Two 14×26×7 lip seals sit one behind the other in a 26 H8 bore, round a 14 mm shaft that turns at up to 1000 rpm. Something must keep them apart and leave room for grease: at least 0.6 cm³ between their facing sides, beyond what the seals' own hollows hold.

Datum is the back of the outer seal, on which the part rests. The inner seal's open side faces it, with a case edge from 22.8 to 25.3 mm across; inside that, the lip and its spring reach out to 19.3 mm and must stay free. The inner seal is pressed in last and set 0.3 mm clear of your part, so there is no steady load. Up to 4 mm of length is available. The part lives in vacuum grease, sees 110 °C during baking, and is taken out when seals are renewed. Make 500 a year.

The grease room sets the length. With a 22 mm bore round the 14 mm shaft, 3 mm of length holds π/4 × (22² − 14²) × 3 = 0.68 cm³, above the 0.6 asked for and within the 4 mm available.

The 22 mm bore also settles what the ring can touch. It meets the inner seal only at the stiff case edge, which starts at 22.8 mm, and stays 1.4 mm clear of the lip's spring.

Outside it measures 25.9 mm, so it slides in and out of the 26 mm bore by hand. Both outer edges are broken by 0.3 mm to help it enter, and being the same at both ends it cannot go in the wrong way round.

Turned 304 bar needs no tooling for so simple a ring, and it neither rusts nor suffers in the bake.

CAD program (OpenSCAD, mm):

```openscad
// Spacer.

$fn = 96;

BREAK = 0.3;  // broken edges
SLIP = 0.1;  // loose rings are so much under their bores
SEAL_D = 26;
SPACER_BORE = 22;  // the grease room
SPACER_L = 3;
outer = SEAL_D - SLIP;
bore = SPACER_BORE;
width = SPACER_L;
edge = BREAK;

rotate_extrude()
    polygon([
        [bore / 2, 0],
        [outer / 2 - edge, 0],
        [outer / 2, edge],
        [outer / 2, width - edge],
        [outer / 2 - edge, width],
        [bore / 2, width]
    ]);
```
